A glass code disc and a small ring magnet must turn with a motor's shaft, at up to 6000 rpm. Heights are rearward from the spacer ring on which this piece sits, 6 to 9 mm in diameter.

The shaft's end, 5.98 mm thick, reaches 6.2 to 7.0 mm, depending on the spacer, and has an M3 thread for an 8 mm cap screw with a 5.5 mm head. The disc, 22 mm outside, 8.5 mm bore and 0.5 mm thick, must lie at 11.2 mm, run flat, and be free to shift 0.25 mm each way before bonding. The magnet, 8.1 mm bore, 11.6 mm outside and 1.1 mm thick, goes on top of it.

Fixed round it: a deck with a 10 mm hole from 5.0 to 6.5 mm, a lamp 6.6 mm off the axis up to 10.4 mm, a board from 13.4 mm. 50,000 a year.

The disc must run flat and the magnet true, so the hub is turned from 6061 aluminium bar. It is then held in a collet by its body while the disc's seat is finished. Aluminium adds little inertia.

The 6 mm bore fits the shaft with 0.02 mm of play and is 7.3 mm deep. Even with the thinnest spacer the shaft stops 0.3 mm short of its end, so the screw always pulls the hub on to the spacer. The web under the screw's head is 2.1 mm thick, and the head sinks into a 5.8 mm recess.

The 8.6 mm body passes the deck's hole with 0.7 mm all round. A flange, 12 mm across and 1 mm thick, carries the disc. Above it an 8 mm nose leaves the disc its 0.25 mm of shift and centres the magnet closely. The nose ends at 12.8 mm, 0.6 mm below the board.

The part in build123d (millimetres):

```python
"""Encoder hub. Its screw draws it against the spacer ring; Z points to the rear. The spacer's face is at z = -0.8, so heights from the spacer are z + 0.8."""

from build123d import *

LEAD_IN = 0.3
M2, M3 = 2, 3
CLEARANCE = {M2: 2.4, M3: 3.4}
HOUSING_END = -66
PLATE_T = 2.7
SPIGOT_L = 4.4
RETAINER_NIP = 0.2
COVER_AT = HOUSING_END - PLATE_T
REAR_BEARING = (6, 17, 6)
SEAT_FLOOR = SPIGOT_L + RETAINER_NIP - REAR_BEARING[2]
REAR_BEARING_AT = HOUSING_END + SEAT_FLOOR
SHIM_T = 0.5
HUB_D, HUB_BORE_TO, HUB_WEB_TO, HUB_FLANGE_D, HUB_FLANGE_T, HUB_NOSE_D, HUB_HEAD_D = 8.6, 6.5, 8.6, 12, 1, 8, 5.8
DISC_T = 0.5
DISC_AT = 10.4
TURN_MAGNET = (11.6, 1.1)


def section(points):
    """The half section (radius, z) of a round piece."""
    with BuildSketch(Plane.XZ) as half:
        with BuildLine():
            Polyline(*points, close=True)
        make_face()
    return half.sketch


HUB_FOOT, HUB_TOP = COVER_AT - REAR_BEARING_AT + SHIM_T, DISC_AT + DISC_T + TURN_MAGNET[1]

bore, body, flange, nose, c = REAR_BEARING[0] / 2, HUB_D / 2, HUB_FLANGE_D / 2, HUB_NOSE_D / 2, LEAD_IN
with BuildPart() as hub:
    revolve(section([(bore + c, HUB_FOOT), (body, HUB_FOOT), (body, DISC_AT - HUB_FLANGE_T), (flange, DISC_AT - HUB_FLANGE_T), (flange, DISC_AT), (nose, DISC_AT),
                     (nose, HUB_TOP - c), (nose - c, HUB_TOP), (HUB_HEAD_D / 2, HUB_TOP), (HUB_HEAD_D / 2, HUB_WEB_TO), (CLEARANCE[M3] / 2, HUB_WEB_TO),
                     (CLEARANCE[M3] / 2, HUB_BORE_TO), (bore, HUB_BORE_TO), (bore, HUB_FOOT + c)]), Axis.Z)

result = hub.part
```
